A torch lead carries a 10 kV cable, a protective earth wire and the arc's return wire inside a conduit that takes any pull. At each end of the lead, two of these parts close on the three lines from opposite sides and stop them creeping or twisting at their terminals. That makes four a unit, 2,000 a year.

- Lines: one silicone cable of 6 mm, two wires of 3.7 mm, side by side and parallel.
- Seat: a flat metal face with M3 threads 22 mm apart, centred across the lines.
- Room at the tighter end: 30 mm across, 40 mm along the lines, 25 mm high for the closed pair. A 6 mm air hose passes outside the pair.
- Load: the lines' own weight, 2.6 m at about 0.1 kg/m, or 3 N (estimate).
- The cable's insulation must not be cut or kinked.
- -10 to 50 °C; the material near the cable must not sustain a flame.

Each line needs its own grip, because their diameters differ and one common gap would hold only the thickest. Ribbed grooves do this, and at 2,000 a year a small injection mould pays for them. PBT with 30% glass, grade V0, insulates, keeps its shape under the screws and does not feed a flame.

The grooves are half-round and open at the parting face, so ribs and all leave the tool without slides. The layout is symmetrical, with the cable in the middle, so one moulding serves both sides.

Four ribs per groove press 0.5 mm into the soft cable and 0.2 mm into the wires. Their crests are 1.4 mm wide, to grip without cutting. Flared mouths keep the lines from bending over a sharp edge.

Groove centres 6.4 mm apart leave 1.55 mm of wall, 0.55 mm at the mouths. With its screw ears the jaw is 29 mm wide; a closed pair is 12 mm high.

CAD program (build123d, mm):

```python
"""Lead jaw. Two of them shut face to face at each end of the lead; cable and wires have a groove each, and the hose passes outside.

The origin is the middle of the parting face, and the lines run along z. The back, at y = 6, lies on the seat in one jaw and faces away from it in the other.
"""

from build123d import *

UP = (0, 0, 1)
RIGHT = (1, 0, 0)
FRONT = (0, 1, 0)
SIDES = (1, -1)
CUT = Mode.SUBTRACT
CLEAR = {2: 2.1, 3: 3.4, 4: 4.5, 5: 5.5}
HV_CABLE_D, LEAD_WIRE_D, HV_GRIP_D, WIRE_GRIP_D = 6, 3.7, 5, 3.3
JAW_W, JAW_H, JAW_L, JAW_EAR_D, JAW_DRAFT, JAW_SCREW_PITCH = 23, 6, 20, 7, 1, 22
JAW_GROOVE_PITCH, JAW_FLARE, JAW_RIBS, JAW_RIB_PITCH, JAW_RIB_ROOT, JAW_RIB_CREST = 6.4, 1, 4, 4, 3.2, 1.4
JAW_GROOVES = {"cable": (0, HV_CABLE_D, HV_GRIP_D), "earth": (JAW_GROOVE_PITCH, LEAD_WIRE_D, WIRE_GRIP_D),
               "return": (-JAW_GROOVE_PITCH, LEAD_WIRE_D, WIRE_GRIP_D)}  # place, diameter, and diameter over the ribs


def facing(origin, way):
    """A place whose z points along way."""
    return Plane(origin, z_dir=way).location


def drill(d, start, way, depth, mode=CUT):
    """A hole, or a boss, from start along way."""
    with Locations(facing(start, way)):
        Cylinder(d / 2, depth, align=(Align.CENTER, Align.CENTER, Align.MIN), mode=mode)


def outline(plane, *corners):
    with BuildSketch() as sketch:
        with BuildLine():
            Polyline(*corners, close=True)
        make_face()
    return plane * sketch.sketch


def turned(*corners):
    """Half a section through the z axis, from (diameter, z) corners."""
    return outline(Plane.XZ, *[(d / 2, z) for d, z in corners])


def jaw_groove(d, grip):
    """Half the section of a ribbed groove with flared mouths."""
    rib = ((d, -JAW_RIB_ROOT), (grip, -JAW_RIB_CREST), (grip, JAW_RIB_CREST), (d, JAW_RIB_ROOT))
    ribs = [(across, (k - (JAW_RIBS - 1) / 2) * JAW_RIB_PITCH + w / 2) for k in range(JAW_RIBS) for across, w in rib]
    mouth = [(d, JAW_L / 2 - JAW_FLARE), (d + JAW_FLARE, JAW_L / 2), (0, JAW_L / 2)]
    return turned(*[(across, -z) for across, z in mouth[::-1]], *ribs, *mouth)


def lead_jaw_blank():
    with BuildPart() as blank:
        with BuildSketch(Plane((0, 0, 0), x_dir=RIGHT, z_dir=FRONT)):
            RectangleRounded(JAW_W, JAW_L, 1)
            SlotCenterToCenter(JAW_SCREW_PITCH, JAW_EAR_D)
        extrude(amount=JAW_H, taper=JAW_DRAFT)
        for s in SIDES:
            drill(CLEAR[3], (s * JAW_SCREW_PITCH / 2, 0, 0), FRONT, JAW_H)
    return blank.part


blank = lead_jaw_blank()
with BuildPart() as jaw:
    add(blank)
    for x, d, grip in JAW_GROOVES.values():
        revolve(Pos(x, 0) * jaw_groove(d, grip), Axis((x, 0, 0), UP), mode=CUT)

result = jaw.part
```
